- Carries one guide roller under a carriage and lets a fitter press that roller against its rod.
- Datum: the roller's underside, on the axis of the carriage's hole.
- Roller: 12 mm bore, 16 mm wide, with a 2 mm washer on top.
- Carriage: reamed 10 mm hole from 18 to 37 mm up. A low M10 nut, 5 mm high, sits on top, and the carriage's upper face is at 47 mm. A set screw from the side bears on the bolt at 25 mm.
- Adjustment: at least 0.6 mm either way, made from below with a spanner while the nut stays on.
- Below: the beam lies 8 mm under the roller.
- Load: 360 N along the bolt, acting at the roller's groove, 20.65 mm off the axis.
- 300 a year, for a dry workshop.

Turning the bolt must shift the roller, so the roller's seat stands 0.75 mm off the shank's axis. Half a turn moves it 1.5 mm in all. The seat is 11.98 mm across and 15.5 mm long, shorter than the roller, so the washer clamps the roller's ring and not the step.

The shank is 9.97 mm to turn in the reamed hole. The load bends it with 360 x 20.65 = 7,430 N mm. Even without help from the clamped faces that is 76 MPa, which 42CrMo4 carries easily.

The bolt is turned from 16 mm hexagon bar, so the spanner flats are already there. The head is 4 mm high and leaves 4 mm over the beam. For the offset seat the bar is chucked off centre. At 45 mm long, the bolt passes through the nut and ends 2 mm below the carriage's top. Its last 12 mm are threaded M10.

CAD program (CadQuery, mm):

```python
"""Eccentric bolt. Its nut is drawn to 15 N m once. On the built gantry a spanner turns it by its head, under the roller, and a set screw locks it."""

import math

import cadquery as cq

ROLLER_W = 16
ROLLER_BORE = 12
ECCENTRIC = 0.75
BOLT_D = 10
BOLT_L = 45
BOLT_AF, BOLT_HEAD = 16, 4
BOLT_SEAT = [(ROLLER_BORE / 2 - 0.01, 0), (ROLLER_BORE / 2 - 0.01, ROLLER_W - 0.5)]
BOLT_SHANK = [(BOLT_D / 2 - 0.015, ROLLER_W - 0.5), (BOLT_D / 2 - 0.015, BOLT_L - 1), (BOLT_D / 2 - 1, BOLT_L)]

head = cq.Workplane("XY").polygon(6, BOLT_AF / math.cos(math.pi / 6)).extrude(-BOLT_HEAD)

seat = cq.Workplane("XY").center(ECCENTRIC, 0).circle(BOLT_SEAT[1][0]).extrude(BOLT_SEAT[1][1])

shank = (
    cq.Workplane("XZ")
    .polyline([(0, BOLT_SHANK[0][1]), *BOLT_SHANK, (0, BOLT_L)])
    .close()
    .revolve(360, (0, 0, 0), (0, 1, 0))
)

result = head.union(seat).union(shank)
```
